This part closes the front of a 7.5 kW servo motor and carries it on the machine. Measure z rearward from the machine's face.

- Machine: face 180 square, register 170 x 8 deep, four 15 mm bolt holes on a 207 circle at 45°.
- Aluminium housing: front face at z 22, bore 165, M10 threads at (81, 50.5) and every 90° from there. A 4 mm pin at (81, -50.5) stands out 5.
- Oil seal 45 x 72 x 8 at z 5 to 13.
- Bearing 6209, 85 outside, at z 17 to 36. A ring of 106 x 76 clamps it with M4 screws at radius 47, at 45°.
- Coil heads begin at z 36.5, outside radius 54.

The bearing brings 2.2 kN across and 820 N rearward; the housing brings 119 N m. Expect 105 °C, oil in front and IP65. We need 5,000 a year.

The bearing seat decides the material. At 105 °C an aluminium seat would open about 0.07 mm round the steel ring, while cast iron grows with it. Sand casting suits 5,000 a year; both sides are then turned.

The back is hollow round the bearing's boss, down to a web 7.5 mm thick at its thinnest. Four ribs, 16 mm wide at the top, join boss and rim. They carry the bearing's load outward, and are wide enough to feed the hub while the iron freezes. Each ends in a lug for an M4 screw.

The boss has a radius of 49.5 and stays inside the coil heads. It ends 0.2 mm short of the bearing's back, so the clamping ring grips the bearing and not the casting.

The housing's screws sit in edge notches 11 mm deep, which sink their 10 mm heads below the mounting face. A 9 mm spigot with an O-ring groove centres and seals the housing.

The model, in CadQuery:

```python
"""Front flange. Its origin lies in the mounting face, which stays bright."""

from math import radians, tan
import cadquery as cq

FRAME, FLANGE_T, FLANGE_CORNER = 180, 22, 14
BOLT_CIRCLE, BOLT_HOLE = 207, 15
PILOT_D, PILOT_H = 170, 8
RIM_R, RIM_STEP_R, HUB_STEP_R, HUB_R, NOSE_STEP, NOSE_FLOOR = 79, 72.5, 50, 42, -3, 1.5
TIE_X, TIE_Y, TIE_HOLE = 81, 50.5, 11  # four M10 screws into the housing, one beside each corner
NOTCH_W, NOTCH_DEPTH = 18, 11
WELL_R, WEB_AT, FRONT_BOSS_R = 76, 9, 49.5  # hollow back
FLANGE_RIB, RIB_ROOT, RIB_DRAFT = 16, 3, 2  # its ribs are wide enough to feed the hub while the iron freezes
SPIGOT_H, SPIGOT_PLAY, LEAD_IN = 9, 0.08, 1
GROOVE_FROM = 2.5
GROOVE_W = 3.4
GROOVE_DEPTH = 2
DOWEL_IN = 7
DOWEL_HOLE = 4.2
SEAL_D, SEAL_W, SEAL_AT, SEAL_BACK_D = 72, 8, 5, 64  # DIN 3760 seal 45 x 72 x 8
FRONT_OD = 85
FRONT_W = 19
FRONT_AT = 17
FRONT_SHOULDER = 76
SEAT_H7 = 0.02
RETAINER_R = 47
RETAINER_GRIP = 0.2
LUG_R = 5.5
RETAINER_AT = FRONT_AT + FRONT_W
STATOR_D = 165
TAP_DRILL = {2.5: 2.05, 3: 2.5, 4: 3.3, 5: 4.2, 6: 5, 8: 6.8, 10: 8.5}
LUG_THREAD = (12, 16)


def lean(depth, angle):
    """How far a drafted wall moves over that depth."""
    return depth * tan(radians(angle))


TIES = [(TIE_X, TIE_Y), (-TIE_Y, TIE_X), (-TIE_X, -TIE_Y), (TIE_Y, -TIE_X)]
DOWEL = (TIE_X, -TIE_Y)


def outline(points):
    """A closed outline; a third number rounds that corner."""
    corners = [p[:2] for p in points]
    sketch = cq.Sketch().polygon(corners + corners[:1])
    for x, y, radius in (p for p in points if len(p) == 3):
        sketch = sketch.reset().vertices(cq.selectors.NearestToPointSelector((x, y, 0))).fillet(radius)
    return sketch.reset()


def turned(points):
    """The solid that a half section of (radius, z) points sweeps about z."""
    return cq.Workplane("XZ").placeSketch(outline(points)).revolve(360, (0, 0, 0), (0, 1, 0))


def four(solid, radius=0, start=45):
    """Four copies of a solid, evenly spaced about z."""
    return cq.Workplane("XY").polarArray(radius, start, 360, 4).eachpoint(lambda loc: solid.val().moved(loc))


def blind_hole(d, depth, thread=None, thread_depth=0):
    """A drilled hole from z = 0 downward with its point, and its thread at the major diameter."""
    mouth = [(thread / 2, 0), (thread / 2, -thread_depth), (d / 2, -thread_depth)] if thread else [(d / 2, 0)]
    return turned([(0, 0), *mouth, (d / 2, -depth), (0, -depth - lean(d / 2, 20))])


def tapped(thread, thread_depth, depth):
    return blind_hole(TAP_DRILL[thread], depth, thread, thread_depth)


def spigot_contour(d, face, way, width=GROOVE_W, depth=GROOVE_DEPTH):
    """The outside of a spigot from its root to its end, with O-ring groove and lead-in."""
    r = (d - SPIGOT_PLAY) / 2
    steps = [(r, 0), (r, GROOVE_FROM), (r - depth, GROOVE_FROM), (r - depth, GROOVE_FROM + width), (r, GROOVE_FROM + width),
             (r, SPIGOT_H - LEAD_IN), (r - LEAD_IN / 2, SPIGOT_H)]
    return [(x, face + way * z) for x, z in steps]


def flange_rib():
    """It runs along x from the bearing's boss to the rim, with round roots on the web."""
    foot = FLANGE_RIB / 2 + lean(FLANGE_T - WEB_AT, RIB_DRAFT)
    side = [(foot + RIB_ROOT, WEB_AT - 1), (foot + RIB_ROOT, WEB_AT), (foot, WEB_AT, RIB_ROOT), (FLANGE_RIB / 2, FLANGE_T, 2)]
    section = outline(side + [(-y, *more) for y, *more in side[::-1]])
    return cq.Workplane("YZ").workplane(offset=FRONT_BOSS_R - 4).placeSketch(section).extrude(WELL_R - FRONT_BOSS_R + 6)


boss_top, seal_back = RETAINER_AT - RETAINER_GRIP, SEAL_AT + SEAL_W
seat_r, spigot_end = (FRONT_OD + SEAT_H7) / 2, FLANGE_T + SPIGOT_H

flange = cq.Workplane("XY").rect(FRAME, FRAME).extrude(FLANGE_T).edges("|Z").fillet(FLANGE_CORNER)
flange = flange.union(turned([(0, -PILOT_H), (PILOT_D / 2 - LEAD_IN, -PILOT_H), (PILOT_D / 2, LEAD_IN - PILOT_H), (PILOT_D / 2, 0), (0, 0)]))
flange = flange.union(turned([(0, FLANGE_T), *spigot_contour(STATOR_D, FLANGE_T, 1), (FRONT_BOSS_R, spigot_end), (FRONT_BOSS_R, boss_top), (0, boss_top)]))

# Stepped recess between the pilot's rim and the seal's hub
flange = flange.cut(turned([
    (RIM_R + 0.8, -PILOT_H - 1), (RIM_R - 0.2, NOSE_STEP, 1.5), (RIM_STEP_R + 0.4, NOSE_STEP, 1.5), (RIM_STEP_R - 0.4, NOSE_FLOOR, 2),
    (HUB_STEP_R + 0.4, NOSE_FLOOR, 2), (HUB_STEP_R - 0.4, NOSE_STEP, 1.5), (HUB_R + 0.4, NOSE_STEP, 1.5), (HUB_R - 0.6, -PILOT_H - 1)]))

# Hollow back round the bearing's boss, with four ribs that end in the retainer's lugs
flange = flange.cut(turned([(FRONT_BOSS_R - 1.2, boss_top + 1), (FRONT_BOSS_R, WEB_AT, 3), (WELL_R - 0.8, WEB_AT, 3), (WELL_R + 0.4, boss_top + 1)]))
flange = flange.union(four(flange_rib()))
lug = turned([(0, WEB_AT - 1), (LUG_R + 1.2, WEB_AT - 1), (LUG_R, boss_top), (0, boss_top)])
flange = flange.union(four(lug, RETAINER_R))

# Seal seat and bearing seat
flange = flange.cut(turned([
    (0, -PILOT_H), (SEAL_D / 2 + LEAD_IN, -PILOT_H), (SEAL_D / 2, 2 * LEAD_IN - PILOT_H), (SEAL_D / 2, seal_back), (SEAL_BACK_D / 2, seal_back),
    (SEAL_BACK_D / 2, FRONT_AT - 2), (FRONT_SHOULDER / 2, FRONT_AT - 2), (FRONT_SHOULDER / 2, FRONT_AT), (seat_r, FRONT_AT),
    (seat_r, boss_top - LEAD_IN), (seat_r + LEAD_IN, boss_top), (0, boss_top)]))

# Mounting holes, and notches for the housing screws
flange = flange.cut(cq.Workplane("XY").polarArray(BOLT_CIRCLE / 2, 45, 360, 4).circle(BOLT_HOLE / 2).extrude(FLANGE_T))
notch = cq.Workplane("XY").center(TIE_X + NOTCH_W / 2, TIE_Y).slot2D(2 * NOTCH_W, NOTCH_W).extrude(NOTCH_DEPTH)
flange = flange.cut(four(notch, start=0))
flange = flange.cut(cq.Workplane("XY").pushPoints(TIES).circle(TIE_HOLE / 2).extrude(FLANGE_T))
flange = flange.cut(blind_hole(DOWEL_HOLE, DOWEL_IN).translate((*DOWEL, FLANGE_T)))
flange = flange.cut(four(tapped(4, *LUG_THREAD).translate((0, 0, boss_top)), RETAINER_R))

result = flange
```
